- Two of these form the fork that holds the base of a boom-lifting cylinder on a seabed crawler; there are two forks, so four pieces a year.
- Datum: the cylinder's pin axis.
- Pin: 60 diameter, with an M10 keeper screw 44 from its axis. The cylinder's eye needs 80 between the plates.
- Below: a cross beam 150 x 150, centred under the pin, top face at −110. It lies on a rail 200 wide whose top is at −260. Both are hollow sections of structural steel, with walls of 10 and 12, and can be welded to.
- Load: the cylinder pushes with up to 165 kN and pulls with 124 kN, 13° to 18° above level, square to the beam. Each plate takes half.
- Sea water, painted structure.

The push is nearly level and acts 110 above the beam, so a lug on the beam alone would try to roll it off the rail. I let the plate straddle the beam and stand on the rail too: a foot 420 long with a notch 152.5 x 150, welded to both. A hollow section is held only to about 1%, so this one may measure 148.5 to 151.5 each way, and a notch of 150.6 would be 0.9 too narrow for the largest. With the plate centred on the beam, the gap at each side is 0.5 to 2. A beam 151.5 high lifts the plate 1.5 off the rail, which moves the pin less than 0.5 along the cylinder; one 148.5 high leaves 1.5 between its top and the notch. The fillet welds bridge these gaps, with legs longer by the gap.

It is laser-cut from 20 mm S355. Just above the notch the plate is 266 wide. Half the push, 82.5 kN, gives about 80 kN level x 110 = 8.8 kN m there, or 37 MPa. The pin bears on 60 x 20 with 69 MPa.

The eye has a radius of 68, which leaves 38 round the hole. Welding would pull the two holes of a fork out of line, so they are cut small and reamed together afterwards. The M10 keeper thread sits below the pin's hole, inside the widening plate.

The model, in CadQuery:

```python
"""Boom anchor. It straddles the cross beam, and stands on the rail."""

import math
import cadquery as cq

FIT_UP = 1.25  # gap on each side of the beam in the notch, so that a beam 1% over its size still goes in
MID_Y = 70
WHEELBASE = 2600
AXLE_Y = (MID_Y - WHEELBASE / 2, MID_Y + WHEELBASE / 2)
RAIL_TOP = 1080
BEAM = 150
LUG_T = 20
KEEPER_R = 14
BOOM_PIN = 60
BOOM_ANCHOR = cq.Vector(0, AXLE_Y[0], 1340)
BOOM_EYE_R = 68


def keeper(pin):
    return pin / 2 + KEEPER_R


def lug(outline, t, pin):
    """A clevis plate about its pin, with the thread for the keeper screw below it."""
    return (
        outline.extrude(t)
        .faces(">Z").workplane(origin=(0, 0, 0))
        .pushPoints([(0, 0)]).hole(pin)
        .pushPoints([(0, -keeper(pin))]).hole(10)
    )


foot = RAIL_TOP - BOOM_ANCHOR.z

# the sides run from the corners of the foot, tangent to the eye
angle = math.atan2(foot, 210) + math.acos(BOOM_EYE_R / math.hypot(210, foot))
x, y = BOOM_EYE_R * math.cos(angle), BOOM_EYE_R * math.sin(angle)
outline = (
    cq.Workplane("XY")
    .moveTo(-210, foot)
    .lineTo(210, foot)
    .lineTo(x, y)
    .threePointArc((0, BOOM_EYE_R), (-x, y))
    .close()
)

notch = (
    cq.Workplane("XY")
    .center(0, foot + BEAM / 2)
    .rect(BEAM + 2 * FIT_UP, BEAM)
    .extrude(LUG_T)
)

result = lug(outline, LUG_T, BOOM_PIN).cut(notch)
```
